Please design the screw that ties a cylinder rod to a plate through a spacer. The plate must stay free to shift by 0.5 mm in any direction across the rod.

From the spacer's front end, going rearward: the spacer is 11.65 mm long with a 5.1 mm bore, and the rod's M5 thread starts behind it, 10 mm deep. The spacer's front end is 8 mm in diameter and stands 0.15 mm proud of the floor of a round well in the plate. The well is 15 mm in diameter and 6 mm deep, with a 9 mm hole in its floor. Customers bolt tooling flat over the well, so nothing may stand out of it. On the return stroke the screw pulls the plate with 185 N. It is tightened from the front. 6,000 are needed yearly.

A standard M5 cap screw has a head of about 8.5 mm, which would fall through the 9 mm hole, so this screw gets a wide one. At 14 mm it overlaps the hole's edge on 90 mm² and pulls with about 2 MPa, yet keeps 0.5 mm all round in the well. It is 5 mm thick and lies 0.85 mm below the plate's face.

The shank is 20 mm long. After the spacer, 8.35 mm of thread enters the rod, more than one and a half diameters, and 1.65 mm of the rod's thread is left over, so the screw can't bottom before it clamps. Only the last 10 mm is threaded.

It is turned from 303 stainless bar, with a 4 mm hexagon socket broached 3 mm deep. The socket's pilot hole runs 0.5 mm further to take the chips.

CAD program (build123d, mm):

```python
"""Floating bushing."""

from build123d import *

CONE = 0.3  # length of a 118 degree drill point, in diameters
LEAD = 0.4  # lead-in chamfer
KEY_PILOT = 0.1
CHIP_ROOM = 1
BUSHING_D = 14
BUSHING_T = 5
BUSHING_L = 20
BUSHING_KEY = 4
BUSHING_KEY_DEPTH = 3


def turned(outline):
    """The half section of a round piece, from (diameter, z) corners."""
    with BuildSketch(Plane.XZ) as section:
        Polygon(*[(d / 2, z) for d, z in outline], align=None)
    return section.sketch


def drilling(d, depth, mouth=LEAD, pilot=None, pilot_depth=None):
    """A hole from z = 0 downward: lead-in, bore, the pilot drill's run-on and its point."""
    pilot, pilot_depth = pilot or d, pilot_depth or depth
    run_on = [(pilot, -depth), (pilot, -pilot_depth)] if pilot != d else []
    with BuildPart() as hole:
        revolve(turned([(0, 0), (d + 2 * mouth, 0), (d, -mouth), (d, -depth), *run_on, (0, -pilot_depth - CONE * pilot)]), Axis.Z)
    return hole.part


def facing(direction, *points):
    """Places on a face that looks in this direction."""
    return [Plane(origin=p, z_dir=direction).location for p in points]


BUSHING_OUTLINE = [(BUSHING_D - 0.8, -BUSHING_T), (BUSHING_D, 0.4 - BUSHING_T), (BUSHING_D, 0), (5, 0), (5, BUSHING_L - 0.6), (3.8, BUSHING_L)]

socket = drilling(BUSHING_KEY + KEY_PILOT, BUSHING_KEY_DEPTH + CHIP_ROOM / 2)
with BuildPart() as bushing:
    revolve(turned([(0, -BUSHING_T), *BUSHING_OUTLINE, (0, BUSHING_L)]), Axis.Z)
    with Locations(facing((0, 0, -1), (0, 0, -BUSHING_T))):
        add(socket, mode=Mode.SUBTRACT)
    with BuildSketch(Plane.XY.offset(-BUSHING_T)):
        RegularPolygon(BUSHING_KEY / 2, 6, major_radius=False)
    extrude(amount=BUSHING_KEY_DEPTH, mode=Mode.SUBTRACT)

result = bushing.part
```
